- Core of a slip clutch between a servo and the plate it drives. It must pass 1.6 N m, then slip, so that a grabbed robot head harms nothing.
- Datum: front face of the servo's horn.
- Horn: disc of 20 diameter, 3 thick, four M3 threads on a 14 circle. Its central screw must stay reachable.
- Stack, in order: friction washer 32 x 20.2 x 2; driven plate 4.76 thick, bore 20.1; a second washer; wave spring 28 x 20.4, which gives 180 N when pressed to 6.5.
- A flat cap of 28 diameter closes the stack, held by four M3 screws that run through to the horn.
- Indoors, dry.
- Two per robot, 40 a year.

The clutch should come out right without being adjusted, so the hub's length sets the spring. Flange 3, washer 2, plate 4.76, washer 2 and spring 6.5 add up to 18.26. When the cap's screws are tight, the cap seats on the hub's end and the spring is at its 180 N.

To pass 1.6 N m takes both linings, at a friction of 0.34 and a mean radius of 13: 2 x 0.34 x 180 x 0.013 = 1.6. The first bears on the flange and passes 0.8, but nothing on a round sleeve would turn the second. It would have only the spring's grip on the cap, steel on steel at about 0.15, which is 0.15 x 180 x 0.0121 = 0.33, so the clutch might slip at 1.1 N m. The sleeve therefore has two milled flats, 18 across and midway between the screw holes, from its end down to 9 above the horn's face. The second washer starts at 9.76, which leaves it 0.76 to follow the plate as the first lining wears. Its designer is asked to have it cut with flats 18.2 across in its 20.2 bore; with a plain washer there, the clutch might still slip at 1.1 N m.

It is turned from C45 bar, which gives the linings a hard, true face. The flange is 32 across, like the washer it backs, and the 20 mm sleeve guides washers, plate and spring. A recess of 20.1, 1 deep, centres the hub on the horn's rim, so the screws needn't locate it.

Four 3.4 holes on the 14 circle are drilled in a jig. They leave 1.3 mm of wall to the outside, enough because the torque loads each screw with only 1.6/0.007/4 = 57 N. The 6 mm bore lets a driver reach the horn's own screw.

The part in FreeCAD (millimetres):

```python
"""Slip hub. Centred on the rim of a servo's horn; the horn's own screw is reached through it."""

import math
import FreeCAD as App
import Part
from FreeCAD import Vector

HEAVY = 4.76
CLEAR = {3: 3.4, 4: 4.5, 5: 5.5, 6: 6.6, 8: 9}
LEAD_IN = 0.5
HORN_D = 20
HORN_R = 7
SLIP_WASHER, SLIP_SPRING, SLIP_HUB_D, SLIP_FLANGE_T, SLIP_RECESS, HORN_WAY = (32, 20.2, 2), (28, 20.4, 6.5), 20, 3, 1, 6
SLIP_Z = SLIP_FLANGE_T + SLIP_WASHER[2]
SLIP_WASHER_ZS = (SLIP_FLANGE_T, SLIP_Z + HEAVY)
SLIP_SPRING_Z = SLIP_WASHER_ZS[1] + SLIP_WASHER[2]
SLIP_HUB_L = SLIP_SPRING_Z + SLIP_SPRING[2]
SLIP_FLATS, SLIP_FLATS_Z = 18, 9  # size across, and the height they start at, just below the second washer


def polar(r, angle):
    return r * math.cos(math.radians(angle)), r * math.sin(math.radians(angle))


def ring_of(r, count, start=0):
    return [polar(r, start + k * 360 / count) for k in range(count)]


def half_section(profile):
    """A profile of (diameter, z), to be revolved about Z."""
    points = [Vector(d / 2, 0, z) for d, z in profile]
    return Part.Face(Part.makePolygon(points + points[:1]))


HORN_SCREWS = ring_of(HORN_R, 4)
SLIP_HUB = [(SLIP_HUB_D - 2 * LEAD_IN, SLIP_HUB_L), (SLIP_HUB_D, SLIP_HUB_L - LEAD_IN), (SLIP_HUB_D, SLIP_FLANGE_T), (SLIP_WASHER[0], SLIP_FLANGE_T)]
SLIP_HUB_RECESS = [(HORN_D + 0.1, -SLIP_RECESS), (HORN_D + 0.1, 0)]

O, Z = Vector(0, 0, 0), Vector(0, 0, 1)

section = half_section([(HORN_WAY, SLIP_HUB_L), *SLIP_HUB, (SLIP_WASHER[0], -SLIP_RECESS), *SLIP_HUB_RECESS, (HORN_WAY, 0)])
hub = section.rotated(O, Z, 45).revolve(O, Z, 360)  # starts at 45 degrees, so that the seam of the lead-in falls in a flat

screws = [Part.makeCylinder(CLEAR[3] / 2, SLIP_HUB_L + 2, Vector(x, y, -1)) for x, y in HORN_SCREWS]

# the flats that turn the second washer
flat = Part.makeBox(SLIP_HUB_D, SLIP_HUB_D, SLIP_HUB_L, Vector(SLIP_FLATS / 2, -SLIP_HUB_D / 2, SLIP_FLATS_Z))
flats = [flat.rotated(O, Z, angle) for angle in (45, 225)]

result = hub.cut(screws + flats)
Part.show(result)
```
